A benchtop vacuum drying oven of up to 70 kg stands on this base, which closes the cabinet from below and ties its panels together on a laboratory bench that may be wet. With x from the middle and y back from the cabinet's front face, it rests on four rubber feet at x ±182, y 45 and 350 mm, and meets side panels 423 mm apart, fixed 12 mm above its underside at y 80, 210 and 340. The front and back panels stand on it with flanges all round that reach from y 0 to 18 and from 402 to 420, fixed at x ±64 and ±192, y 10 and 410; a strap is fixed at x −40, y 376, a channel spot-welded to it over the rear feet takes half the hot chamber's load, and 400 bases are needed a year.

The base joins panels and feet, but the chamber's load doesn't fall on the middle of it, because the channel takes its rear half to the feet there. Sheet of 1.5 mm DC01 steel is therefore enough, laser-cut, bent, spot-welded to the channel and only then enamelled against the wet bench, as enamel would keep the weld from taking.

Two side flanges, 20 mm high, stiffen the sheet and take the side panels' screws. They run from y 19.5 to 400.5, so they stop 1.5 mm short of the front and back panels' own flanges, which fill the corners. Beyond them the sheet stays flat, widens to the full 423 mm and laps under those panels.

A relief slot 1.5 mm wide and 4.5 mm deep parts each flat lip from the bend beside it. The bend takes up 3 mm of the width, so it can form without tearing the lip.

Panels, strap and feet are held by 3.5 mm tapping screws. Holes are 2.7 mm where the base takes the thread, at sides and feet, and 4 mm where the screw passes through into a panel or the strap.

CAD program (build123d, mm):

```python
"""Base."""

from build123d import *

WIDTH = 426
DEPTH = 420
FOOT_H, DECK_Z = 5, 427
SHEET = 1.5  # bent at a radius of one thickness
FLANGE, SIDE_FLANGE = 18, 20
INNER_W = WIDTH - 2 * SHEET
SETBACK = 2  # front and rear edges inside the cabinet's front and back faces
SEAM = 10  # screw line from a folded panel's face
PILOT, CLEAR = 2.7, 4  # holes for the 3.5 tapping screws
SEAM_X = (-192, -64, 64, 192)
SEAM_Y = (SEAM, DEPTH - SEAM)
SILL_Y = (80, 210, 340)  # screws through the side panels
SILL_Z = (FOOT_H + 12, DECK_Z - 12)
BEAM_Y = 350
FOOT_X, FOOT_Y = (-182, 182), (45, BEAM_Y)
FEET = [(x, y) for x in FOOT_X for y in FOOT_Y]
WALL = 5
BACK_Y = 330
REAR_Y = BACK_Y + WALL
LEG_T = 2
SLAB = 50
SLAB_END = REAR_Y + LEG_T + SLAB
DECK_END = SLAB_END + 2
STRAP_X = -40
STRAP_SCREW_Y = DECK_END - 13
UP = (Align.CENTER, Align.CENTER, Align.MIN)
CUT = Mode.SUBTRACT


def disc(d, z0, z1, at=((0, 0),), mode=Mode.ADD):
    with Locations(*[(x, y, z0) for x, y in at]):
        Cylinder(d / 2, z1 - z0, align=UP, mode=mode)


def bore(d, z0, z1, at=((0, 0),)):
    disc(d, z0, z1, at, CUT)


def block(w, h, z0, z1, at=((0, 0),), mode=Mode.ADD):
    with Locations(*[(x, y, z0) for x, y in at]):
        Box(w, h, z1 - z0, align=UP, mode=mode)


def drill(d, depth, way, points):
    with Locations(*[Plane(p, z_dir=way).location for p in points]):
        Cylinder(d / 2, depth, align=UP, mode=CUT)


def fold(edge, out, length, height, t=SHEET, way=1):
    """A flange and its bend. edge: the middle of the outer corner; out: the way it faces; way: up or down along z."""
    side = Plane(edge, x_dir=out, z_dir=Vector(out).cross(Vector(0, 0, way)))
    with BuildSketch(side) as section:
        with Locations((-2 * t, 2 * t)):
            Circle(2 * t)
            Circle(t, mode=CUT)
            Rectangle(2 * t, 2 * t, align=(Align.MIN, Align.MAX), mode=Mode.INTERSECT)
        with Locations((0, 2 * t)):
            Rectangle(t, height - 2 * t, align=(Align.MAX, Align.MIN))
    extrude(section.sketch, amount=length / 2, both=True)


def sill(end, flange_end, way):
    """The base without its rear lip: its underside on z = 0, side flanges with their pilot holes, a full-width lip at the front."""
    z0, z1 = sorted((0, way * SHEET))
    start = FLANGE + SHEET
    block(INNER_W - 4 * SHEET, end - SETBACK, z0, z1, [(0, (end + SETBACK) / 2)])
    for s in (-1, 1):
        fold((s * INNER_W / 2, (start + flange_end) / 2, 0), (s, 0, 0), flange_end - start, SIDE_FLANGE, way=way)
        drill(PILOT, SHEET, (-s, 0, 0), [(s * INNER_W / 2, y, way * (SILL_Z[0] - FOOT_H)) for y in SILL_Y])
    lip(SEAM_Y[0], 1, z0, z1)


def lip(y, inward, z0, z1):
    """The strip of the base that laps a panel's flange, with its bend reliefs and screw holes."""
    width = FLANGE - SETBACK
    block(INNER_W, width, z0, z1, [(0, y)])
    block(6 * SHEET, SHEET, z0, z1, [(s * INNER_W / 2, y + inward * (width + SHEET) / 2) for s in (-1, 1)], CUT)
    bore(CLEAR, z0, z1, [(x, y) for x in SEAM_X])


with BuildPart() as base:
    sill(DEPTH - SETBACK, DEPTH - FLANGE - SHEET, 1)
    lip(SEAM_Y[1], -1, 0, SHEET)
    bore(PILOT, 0, SHEET, FEET)
    bore(CLEAR, 0, SHEET, [(STRAP_X, STRAP_SCREW_Y)])

result = base.part
```
